- This is the backbone along the top of a flooded robotic fish. It ties three ribs together and carries what stands on the back.
- Datum: the front of two 6 mm dowels on the centre line; the second is 486 mm aft. Both stand in the dry housing and set the rail's direction.
- Ribs at 21, 243 and 465 mm, each with two M6 threads 26 mm apart. Handle feet share the outer two pairs.
- Dorsal fin feet: M6 screws at 80 and 409 mm, 26 mm apart. Rear saddle: the same at 488 mm.
- Rescue bag bracket: M6 screws on the centre line at 159 and 211 mm.
- Neighbours limit the length to between -23 and +498 mm.
- The filled bag lifts 150 N at 150 mm, 103 mm to one side. The rear saddle's screws can pull up 1.3 kN.
- Immersed in sea water. Quantity: 5 a year.

Everything here is a pattern of holes in one plane, so a flat plate does the job: 6061, 514 x 44 x 6 mm, laser-cut, then tapped in a jig and hard anodised against sea water.

The bag's bracket is the worst load between ribs. It bends the plate with about 8.7 N m, which gives 38 MPa at a screw hole, and twists it with about 11.5 N m, another 24 MPa in shear. Behind the last rib, the saddle's screws bend the overhang with 1,300 x 23 / 185 = 162 MPa, under the 276 MPa yield.

Six millimetres also gives the M6 threads one full diameter, so no loose nuts are needed underneath. The front dowel has a round 6.2 mm hole and the rear one a slot 8 mm long. The pair sets direction without fighting over the distance between them.

CAD program (build123d, mm):

```python
"""Top rail. x runs aft, with the front dowel, the brief's datum, at x = 205; the underside is at z = 0."""

import math
from build123d import *

UP = (0, 0, 1)
DOWN = (0, 0, -1)
SIDES = (-1, 1)
CLEAR = {3: 3.4, 4: 4.5, 5: 5.5, 6: 6.6}
SUNK = 2.24  # ISO 10642 head, in diameters
BELLY_X = 282
DORSAL = [(312, 199), (345, 266), (381, 337), (414, 392), (441, 425), (468, 437), (495, 425), (522, 386), (563, 290), (601, 194)]
TUBE_X = 196
TUBE_L = 504
FLANGE_L = 18
RAIL_ANODE_X = 400
RIB_T = 20
RIB_GAP = 2
RIB_X = [TUBE_X + TUBE_L / 2 + k * ((TUBE_L - RIB_T) / 2 - FLANGE_L - RIB_GAP) for k in (-1, 0, 1)]
RAIL_DOWEL = (6, 24)
RAIL_DOWEL_Z = (FLANGE_L / 2, TUBE_L - FLANGE_L / 2)
RAIL_T = 6
RAIL_W = 44
RAIL_SCREW_Y = 13
RAIL_SPAN = (188, 702)
DORSAL_SCREW_X = (DORSAL[0][0] - 27, DORSAL[-1][0] + 13)
SADDLE_SCREW_X = 693
NOSE_SCREW_X = 200
BELLY_SCREW_X = (471, 545, 589)
CAGE_PCD = 100
CAGE_BARS = 5
CAGE_RING = (112, 86, 8)
BAG_RAIL_X = (364, 416)


def facing(at, way):
    """A place whose z axis points that way."""
    return Location(Plane(origin=at, z_dir=way))


def circle_of(d, count, start=0):
    return [(d / 2 * math.cos(a), d / 2 * math.sin(a)) for a in (math.radians(start + 360 * k / count) for k in range(count))]


def boss(points, way, d, length, mode=Mode.ADD):
    with Locations(*[facing(p, way) for p in points]):
        Cylinder(d / 2, length, align=(Align.CENTER, Align.CENTER, Align.MIN), mode=mode)


def holes(points, way, d, depth, mouth=0):
    """Holes that start at the points; mouth is the diameter of a 90 degree lead-in or countersink."""
    boss(points, way, d, depth, Mode.SUBTRACT)
    if mouth:
        with Locations(*[facing(p, way) for p in points]):
            Cone(mouth / 2, d / 2, (mouth - d) / 2, align=(Align.CENTER, Align.CENTER, Align.MIN), mode=Mode.SUBTRACT)


def foot_taps(up):
    """The M6 threads for the printed feet on the top (1) or bottom (-1) rail."""
    if up > 0:
        return [(x, s * RAIL_SCREW_Y) for x in (*DORSAL_SCREW_X, SADDLE_SCREW_X) for s in SIDES]
    return [*((NOSE_SCREW_X, s * RAIL_SCREW_Y) for s in SIDES), *((x, 0) for x in BELLY_SCREW_X)]


def rail_taps(up):
    return foot_taps(up) + [(x, 0) for x in (BAG_RAIL_X if up > 0 else [RAIL_ANODE_X])]


CAGE_AT = [(BELLY_X + x, y) for x, y in circle_of(CAGE_PCD, CAGE_BARS, 180)]
MODEM_AT = [(BELLY_X + x, y) for x, y in circle_of(36, 4, 45)]
up = 1

with BuildPart() as rail:
    with BuildSketch():
        with Locations((sum(RAIL_SPAN) / 2, 0)):
            RectangleRounded(RAIL_SPAN[1] - RAIL_SPAN[0], RAIL_W, 4)
        if up < 0:
            with Locations((BELLY_X, 0)):
                Circle(CAGE_RING[0] / 2 + 3)
        else:
            with Locations((TUBE_X + RAIL_DOWEL_Z[0], 0)):
                Circle(RAIL_DOWEL[0] / 2 + 0.1, mode=Mode.SUBTRACT)
            with Locations((TUBE_X + RAIL_DOWEL_Z[1], 0)):
                SlotOverall(RAIL_DOWEL[0] + 2, RAIL_DOWEL[0] + 0.2, mode=Mode.SUBTRACT)
    extrude(amount=RAIL_T)
    holes([(x, s * RAIL_SCREW_Y, 0) for x in RIB_X for s in SIDES], UP, CLEAR[6], RAIL_T)
    holes([(x, y, 0) for x, y in rail_taps(up)], UP, 6, RAIL_T)
    if up < 0:
        holes([(x, y, RAIL_T) for x, y in CAGE_AT + MODEM_AT], DOWN, CLEAR[4], RAIL_T, mouth=4 * SUNK)

result = rail.part
```
